A spinning lidar on top of a robot vacuum needs a fixed guard that lets it see all round and takes the knock when the robot drives under low furniture, with up to 34 N sideways. From the lidar's axis and the top of the robot's inner cover, the turning hood is 67 mm across and 20.5 high, and its beams pass between 5 and 13 mm up, the laser's and the camera's 11 mm to either side of the axis; three screw seats lie 2 mm down in pockets 9 mm across, at 50 mm to either side and 14 ahead, and at 44 mm to the right and 28 behind. Outer panels with an 89 mm hole begin 3 mm up and end 5 mm up, and a lift-out dust bin needs its space free from 39 mm behind the axis. The guard sets the robot's overall height, so every millimetre counts; we need 50,000 a year.

A roof on slim posts shields the hood and leaves the view open. It is moulded in ABS in a plain two-plate mould: core and cavity meet between the posts, so no slides are needed.

The roof is 2 mm thick, and its top lies 24 mm up, which leaves 1.5 mm over the hood. The openings reach 14.5 mm, clear of the beams. Six posts, about 4.5 mm wide at beam height, each pass once before the laser and once before the camera, for some 8 degrees each time. Readings are thus lost over 12 x 8.1 = 97 degrees, or 27 % of the circle, until the robot turns.

A flange joins the posts' feet and fits under the panels. It is cut away at the back for the bin, so the rear post ends free and five carry the load. Each takes 34 / 5 = 6.8 N over 12 mm. Held at both ends, with a section of 4.2 x 2.5 mm, it sees about 10 MPa.

That holds for a knock on the roof. A furniture edge between 5 and 14.5 mm up meets one post alone. Held at both ends, this post sees up to 34 x 12 x 4/27 = 60 Nmm, or 14 MPa; ABS yields near 40. Without a stop at its foot, the rear post fails: when the robot backs under such an edge, 34 N act up to 9.5 mm below the post's root and give 66 MPa. The inner cover's designer is therefore asked for a lug that stops this foot, 5 mm wide and 2 high, from 34.6 to 36.1 mm behind the axis. The cover must have this lug before the guard is made. With 0.2 mm of play there, the post sees some 27 MPa.

Three ears reach out to the screw seats and are hidden by the panels.

The part in build123d (millimetres):

```python
"""Turret cap. The lidar's axis is at x = y = 0 and the robot's front is toward -y; z counts from the floor, so the inner cover's top is at 78."""

from math import acos, atan2, cos, hypot, radians, sin, tan
from build123d import *

DRAFT = 0.6
WALL = 2
CLEAR_D = 3.2
SIDES = (1, -1)                                         # the robot's left is +x


def both(*spots):
    """Each spot, and its mirror image on the other side."""
    return [(side * x, *rest) for x, *rest in spots for side in SIDES]


BELLY_Z, FLOOR_Z, COVER_Z, PANEL_Z = 10, 20, 76, 81      # undersides of bottom cover, chassis, top cover, panels
BELLY_TOP, FLOOR_TOP, COVER_TOP, PANEL_TOP = (z + WALL for z in (BELLY_Z, FLOOR_Z, COVER_Z, PANEL_Z))
TURRET_Y, TURRET_D, TURRET_TOP, TURRET_HOLE_D, TURRET_BROW, TURRET_POSTS = -56, 76, 102, 89, 92.5, 6
BIN_NOSE_Y = -16.2
CAP_SCREWS, CAP_SEAT = [*both((50, TURRET_Y - 14)), (-44, TURRET_Y + 28)], COVER_Z


def poly(*corners):
    """A closed outline through (x, y) corners; a third number rounds that corner."""
    face = Face(Wire.make_polygon([c[:2] for c in corners]))
    for x, y, r in (c for c in corners if len(c) > 2 and c[2] > 0):
        face = face.fillet_2d(r, [face.vertices().sort_by_distance((x, y, 0))[0]])
    return face if face.normal_at().Z > 0 else -face


def rect(x0, x1, y0, y1, r=0):
    return poly((x0, y0, r), (x1, y0, r), (x1, y1, r), (x0, y1, r))


def disc(d, x=0, y=0):
    return Face(Wire.make_circle(d / 2, Plane((x, y, 0))))


def merged(*faces):
    return faces[0].fuse(*faces[1:]).clean().faces()[0]


def lobes(*circles):
    """Circles (x, y, r) in a row, each joined to the next by its tangents."""
    faces = [disc(2 * r, x, y) for x, y, r in circles]
    for (x0, y0, r0), (x1, y1, r1) in zip(circles, circles[1:]):
        way, spread = atan2(y1 - y0, x1 - x0), acos((r0 - r1) / hypot(x1 - x0, y1 - y0))
        touch = lambda x, y, r, turn: (x + r * cos(way + turn), y + r * sin(way + turn))
        faces.append(poly(touch(x0, y0, r0, spread), touch(x0, y0, r0, -spread), touch(x1, y1, r1, -spread), touch(x1, y1, r1, spread)))
    return merged(*faces)


def pad(face, z0, z1, draft=DRAFT, on=Plane.XY):
    """The outline extruded from z0 to z1, narrowing by the draft as it goes."""
    solid = Solid.extrude(face.moved(Pos(0, 0, z0)), (0, 0, z1 - z0))
    if draft:
        sides = [f for f in solid.faces() if abs(f.normal_at().Z) < 0.01]
        solid = solid.draft(sides, Plane((0, 0, z0), z_dir=(0, 0, z1 - z0)), draft)
    return solid.moved(on.location)


def block(x0, x1, y0, y1, z0, z1, r=0, draft=DRAFT):
    return pad(rect(x0, x1, y0, y1, r), z0, z1, draft)


def box(x0, x1, y0, y1, z0, z1, r=0):
    return block(x0, x1, y0, y1, z0, z1, r, 0)


def peg(x, y, z0, z1, d, draft=DRAFT, on=Plane.XY):
    """A round post, d across at z0."""
    start = Plane((x, y, z0), z_dir=(0, 0, z1 - z0))
    height = abs(z1 - z0)
    solid = Solid.make_cone(d / 2, d / 2 - height * tan(radians(draft)), height, start) if draft else Solid.make_cylinder(d / 2, height, start)
    return solid.moved(on.location)


def rod(x, y, z0, z1, d, on=Plane.XY):
    return peg(x, y, z0, z1, d, 0, on)


def cut(*solids):
    add(list(solids), mode=Mode.SUBTRACT)


def holes(spots, z0, z1, d=CLEAR_D):
    cut(*[rod(x, y, z0, z1, d) for x, y, *_ in spots])


def turret_cone(depth=0, top=TURRET_TOP):
    return peg(0, 0, COVER_TOP, top, TURRET_D + 1.6 - 2 * depth, 2.2)


ears = [(x, y - TURRET_Y) for x, y in CAP_SCREWS]
with BuildPart() as cap:
    add(turret_cone())
    fillet(cap.edges().sort_by(Axis.Z)[-1], 1.5)
    cut(turret_cone(2.5, TURRET_TOP - WALL))
    posts = [block(-2.1, 2.1, 30, 45, COVER_TOP, TURRET_BROW, draft=-1).rotate(Axis.Z, 360 * k / TURRET_POSTS) for k in range(TURRET_POSTS)]
    cut(rod(0, 0, COVER_TOP, TURRET_BROW, 2 * TURRET_D).cut(*posts))
    # the flange shows as a sunk ring; its ears are hidden by the panels, and it is open at the back for the bin; there the post's foot needs a lug on the inner cover as its stop
    add(rod(0, 0, COVER_TOP, COVER_TOP + 2.4, TURRET_HOLE_D + 4).cut(turret_cone(), box(-50, 50, BIN_NOSE_Y - TURRET_Y - 4, 50, COVER_TOP, PANEL_Z)))
    add([pad(lobes((x * 0.86, y * 0.86, 4.5), (x, y, 4.5)), COVER_TOP, COVER_TOP + 2.4, 0) for x, y in ears])
    add([peg(x, y, COVER_TOP, CAP_SEAT, 8.6) for x, y in ears])
    holes(ears, CAP_SEAT + 1.6, PANEL_Z, 6)
    holes(ears, CAP_SEAT, PANEL_Z)

result = cap.part
```
